In a palletizing robot this rod links a crank to the tail of the forearm, over 945 mm between pivots, and pushes or pulls with up to 46 kN. Each end turns on a 40 mm pin in a fork 106 mm wide inside, on two 40 × 68 × 19 taper roller bearings with a 50 × 68 × 8 seal outside each. The lower arm swings beside it: at one end of travel the arm's round hub, 140 mm in radius, stands abreast of a point 363 mm from the crank pivot with its centre 169 mm off the pivots' line, and at both ends of travel a 76 × 72 mm rubber pad, seated on the rod 53 mm from that line at either pivot, takes a 465 J blow from the arm; 300 are needed a year.

The arm's hub leaves only 169 − 140 = 29 mm beside the pivots' line, so a straight rod of useful depth would touch it. The body therefore bows away. Near the hub its edge stands 6 mm off the line, which leaves 23 mm.

Bowing puts the force about 37 mm off the section's centre, so the rod must resist bending. It is a channel about 75 mm deep and 64 mm wide, open towards the arm, with walls of 16 to 17 mm, thinned to 10 mm in a shallow groove along each side. At 46 kN it sees about 18 MPa of direct stress and 53 MPa of bending.

Ductile iron takes that and the blows. Sand casting forms channel, bow and eyes together with 1.5° of draft.

The eyes are 100 mm wide, 3 mm clear of each fork cheek, and bored from both sides to a shoulder between the bearings. A block cast onto each eye seats the pad. Through holes of 8 mm locate the casting for machining.

The part in CadQuery (millimetres):

```python
"""Drive rod."""

import math
import cadquery as cq

ARM_L = 945
DRAFT = 1.5
LEAD_IN = 1
N7 = 0.035
DATUM_D = 8  # reamed, to locate the casting for machining


def polar(radius, angle):
    return radius * math.cos(math.radians(angle)), radius * math.sin(math.radians(angle))


def corners(x, y):
    return [(x, y), (-x, y), (-x, -y), (x, -y)]


def box_outline(x, y, r):
    return [(*c, r) for c in corners(x - r, y - r)]


def rounded(*points):
    """Circles for belt() that round the corners (x, y, radius) of an anticlockwise polygon."""
    circles = []
    for k, (x, y, r) in enumerate(points):
        corner = cq.Vector(x, y)
        come = (corner - cq.Vector(*points[k - 1][:2])).normalized()
        go = (cq.Vector(*points[(k + 1) % len(points)][:2]) - corner).normalized()
        centre = corner + (go - come).normalized() * (r / math.sqrt((1 + come.dot(go)) / 2))
        circles.append((centre.x, centre.y, math.copysign(r, come.cross(go).z)))
    return circles


def mirrored(*half):
    """A link's plan from the corners (x, z, radius) of its near side, from +x to -x."""
    return rounded(*half, *[(x, -z, r) for x, z, r in reversed(half)])


FORK_BEARING = {"od": 68, "t": 19, "shoulder": 60, "seal": 8, "half": 50}  # 32008
SEAL_SINK = 1
SEAL_GAP = 1
TAPER_EXCESS = 0.25


def cone_back(b):
    return b["half"] - SEAL_SINK - b["seal"] - SEAL_GAP


def cup_back(b):
    return cone_back(b) - b["t"] - TAPER_EXCESS


def eye_bore(b, x=0):
    """An eye bored from both sides for two cups and two seals."""
    face, mouth, shoulder = b["half"], (b["od"] - N7) / 2, b["shoulder"] / 2
    steps = [(mouth + LEAD_IN, face), (mouth, face - LEAD_IN), (mouth, cup_back(b)), (shoulder, cup_back(b))]
    profile = [(0, face), *steps, *[(r, -z) for r, z in reversed(steps)], (0, -face)]
    return cq.Workplane("XZ", origin=(x, 0, 0)).polyline(profile).close().revolve(360, (0, 0, 0), (0, 1, 0))


PAD_H = 3
PAD_D, PAD_DEPTH, PAD_FLARE = 84, 8, 20
NOSE_PAD = (76, 72, 28)
NOSE_Y = 53
ROD_HALF = FORK_BEARING["half"]
ROD_SIDE, ROD_SHANK = ROD_HALF - PAD_H, 32
ROD_OUTLINE = [(0, 0, 52), (520, 4930, 5000), (ARM_L, -3, 55), (380, 1306, -1300)]
ROD_PLAN = mirrored((1050, ROD_SIDE, 20), (870, ROD_SIDE, 80), (780, ROD_SHANK, 150), (165, ROD_SHANK, 150), (75, ROD_SIDE, 80), (-100, ROD_SIDE, 20))
ROD_GROOVE, ROD_GROOVE_H = [(245, -28, 12), (515, -33, 17)], 7
ROD_CHANNEL, ROD_WALL = [(82, -17, 20), (520, 4930, 4984), (860, -23, 20), (860, 80, 20), (82, 80, 20)], 17  # open toward the arm
ROD_TOOLING = [(185, -10), (735, -5), (760, -5)]


def belt(sketch, circles, inset=0):
    """A taut line laid anticlockwise round circles (x, y, radius); a negative radius is a hollow."""
    circles = [(x, y, r - inset) for x, y, r in circles]
    spans = []
    for (x0, y0, r0), (x1, y1, r1) in zip(circles, circles[1:] + circles[:1]):
        a = math.degrees(math.atan2(y1 - y0, x1 - x0) - math.acos((r0 - r1) / math.hypot(x1 - x0, y1 - y0)))
        dx0, dy0 = polar(r0, a)
        dx1, dy1 = polar(r1, a)
        spans.append(((x0 + dx0, y0 + dy0), (x1 + dx1, y1 + dy1)))
    sketch = sketch.moveTo(*spans[0][0])
    for (_, b), (c, _) in zip(spans, spans[1:] + spans[:1]):
        sketch = sketch.lineTo(*b).tangentArcPoint(c, relative=False)
    return sketch.close()


def slab(outline, half, edge=0, plan=None, inset=0):
    """A cast body drafted both ways from its parting at z = 0, trimmed to its plan (x, z), with rounded edges."""
    body = belt(cq.Workplane("XY"), outline).extrude(half, taper=DRAFT).mirror("XY", union=True)
    if plan:
        body = body.intersect(belt(cq.Workplane("XZ", origin=(0, ARM_L, 0)), plan, inset).extrude(2 * ARM_L))
    if edge:
        body = (
            body.faces()
            .filter(lambda f: abs(f.normalAt().z) < 0.05)
            .edges()
            .filter(lambda e: abs(e.positionAt(0.5).z) > 1 and abs(e.tangentAt(0.5).z) < 0.9)
            .fillet(edge)
        )
    return body


rod = slab(ROD_OUTLINE, ROD_HALF, 8, ROD_PLAN)

groove = (
    belt(cq.Workplane("XY", origin=(0, 0, -ROD_SHANK - 1)), ROD_GROOVE)
    .extrude(ROD_GROOVE_H + 1, taper=DRAFT)
    .faces(">Z")
    .edges()
    .fillet(6)
)
rod = rod.cut(groove).cut(groove.mirror("XY"))

nose = slab(box_outline(NOSE_PAD[0] / 2 + 5, NOSE_Y / 2, 5), NOSE_PAD[1] / 2 + 2)
for x in (0, ARM_L):
    rod = rod.union(nose.translate((x, NOSE_Y / 2, 0)))

rod = rod.cut(slab(ROD_CHANNEL, ROD_HALF, 6, ROD_PLAN, ROD_WALL))

# round cast bosses, faced
pad_foot = PAD_D / 2 + PAD_DEPTH * math.tan(math.radians(PAD_FLARE))
for x in (0, ARM_L):
    pad = cq.Workplane(
        obj=cq.Solid.makeCone(pad_foot, PAD_D / 2, PAD_DEPTH, cq.Vector(x, 0, ROD_HALF - PAD_DEPTH), cq.Vector(0, 0, 1))
    )
    rod = rod.union(pad).union(pad.mirror("XY"))

for x in (0, ARM_L):
    rod = rod.cut(eye_bore(FORK_BEARING, x))

rod = rod.cut(
    cq.Workplane("XY", origin=(0, 0, -ROD_SHANK - 1))
    .pushPoints(ROD_TOOLING)
    .circle(DATUM_D / 2)
    .extrude(2 * (ROD_SHANK + 1))
)

result = rod
```
